Please design the plate that closes the top of a cryopump's vacuum shell and carries its neck. Take its top face as datum, and angles about the pump's axis.

- Shell, 304L: 203.2 mm outside, 200.2 mm bore, upper rim 1.5 mm below datum.
- Neck, 304L: 88.9 mm outside, 84.9 mm bore, lower end 6 mm below datum. A 76 mm copper station is later lowered through it.
- Thermometer gland: 12.7 mm stub, 79 mm from the axis at 270°.
- Relief valve: 3/4-16 stud, 10 mm long, with a size 8 port O-ring, 70 mm out at 130°.

The neck carries the cold finger, whose shield reaches 242 mm below datum and clears the shell by only 5.1 mm, so squareness matters. Outside is atmosphere, inside 10⁻⁷ mbar; shell and neck joints are permanent. Welders can reach the inside through the open 200 mm inlet. Yearly need: 400.

Squareness decides the rim. A tilt of 1° would move the shield's mouth by 242 x sin 1° = 4.2 mm, most of the 5.1 mm gap. So a lip 1.5 mm thick rests on the shell's rim, and the 200.0 mm body below it centres the plate in the bore.

The plate is cut from 304L and turned, to weld to the shell and neck of the same steel. The neck stands in a socket 89.1 mm wide and 6 mm deep. Below it the bore is 84.9 mm, flush with the neck, so the neck's seam can be welded from the vacuum side and leaves no crevice there.

Stress does not set the 10 mm thickness: a supported disc with a central hole sees about 2 x 1.24 x 0.1 x (100/10)² = 25 MPa. The thickness leaves 4 mm under the neck's socket, and about four full turns of 3/4-16 thread below the relief valve's O-ring cone.

The part in build123d (millimetres):

```python
"""End plate."""

from math import cos, radians, sin, tan
from build123d import *

WELD_PLAY = 0.2
SLIP = 0.1
EDGE = 0.5
LEAD_IN = 1
PORT_THREAD = (19.05, 1.588)
PORT_SEAT = (20.6, 2.5, 15)
SHELL_D, SHELL_T, NECK_D, NECK_T, WELD_SOCKET = 203.2, 1.5, 88.9, 2, 6
PLATE_T, PLATE_LIP = 10, 1.5
SHELL_BORE, NECK_BORE = SHELL_D - 2 * SHELL_T, NECK_D - 2 * NECK_T
GAUGE_Y = -79
GLAND_STUB = 12.7
RELIEF_R = 70
RELIEF_ANGLE = 130


def polar(r, angle):
    return r * cos(radians(angle)), r * sin(radians(angle))


RELIEF_XY = polar(RELIEF_R, RELIEF_ANGLE)
UP = (Align.CENTER, Align.CENTER, Align.MIN)


def rod(d, z0, z1, mode=Mode.ADD):
    with Locations((0, 0, z0)):
        Cylinder(d / 2, z1 - z0, align=UP, mode=mode)


def bore(d, z0, z1):
    rod(d, z0, z1, Mode.SUBTRACT)


def holes(places, d, z0, z1):
    with Locations(*places):
        bore(d, z0, z1)


def port_seat(mouth, depth, angle):
    """The cone that wedges the O-ring in, and its 45 degree run into the thread."""
    foot = mouth / 2 - depth * tan(radians(angle))
    with Locations((0, 0, -depth)):
        Cone(foot, mouth / 2, depth, align=UP, mode=Mode.SUBTRACT)
    with Locations((0, 0, -depth - LEAD_IN)):
        Cone(foot - LEAD_IN, foot, LEAD_IN, align=UP, mode=Mode.SUBTRACT)


def bevel(part, size, *rims):
    """Chamfers the round edges at (diameter, z) on the axis."""
    circles = part.edges().filter_by(GeomType.CIRCLE)
    chamfer([e for e in circles for d, z in rims if abs(2 * e.radius - d) + (e.arc_center - (0, 0, z)).length < 1e-3], size)


with BuildPart() as p:
    rod(SHELL_BORE - WELD_PLAY, -PLATE_T, 0)
    rod(SHELL_D, -PLATE_LIP, 0)  # rests on the shell, and sets the cold finger square
    bevel(p, EDGE, (SHELL_D, 0), (SHELL_BORE - WELD_PLAY, -PLATE_T))
    bore(NECK_BORE, -PLATE_T, 0)
    bore(NECK_D + WELD_PLAY, -WELD_SOCKET, 0)
    holes([(0, GAUGE_Y)], GLAND_STUB + SLIP, -PLATE_T, 0)
    with Locations(RELIEF_XY):
        bore(PORT_THREAD[0], -PLATE_T, 0)
        port_seat(*PORT_SEAT)

result = p.part
```
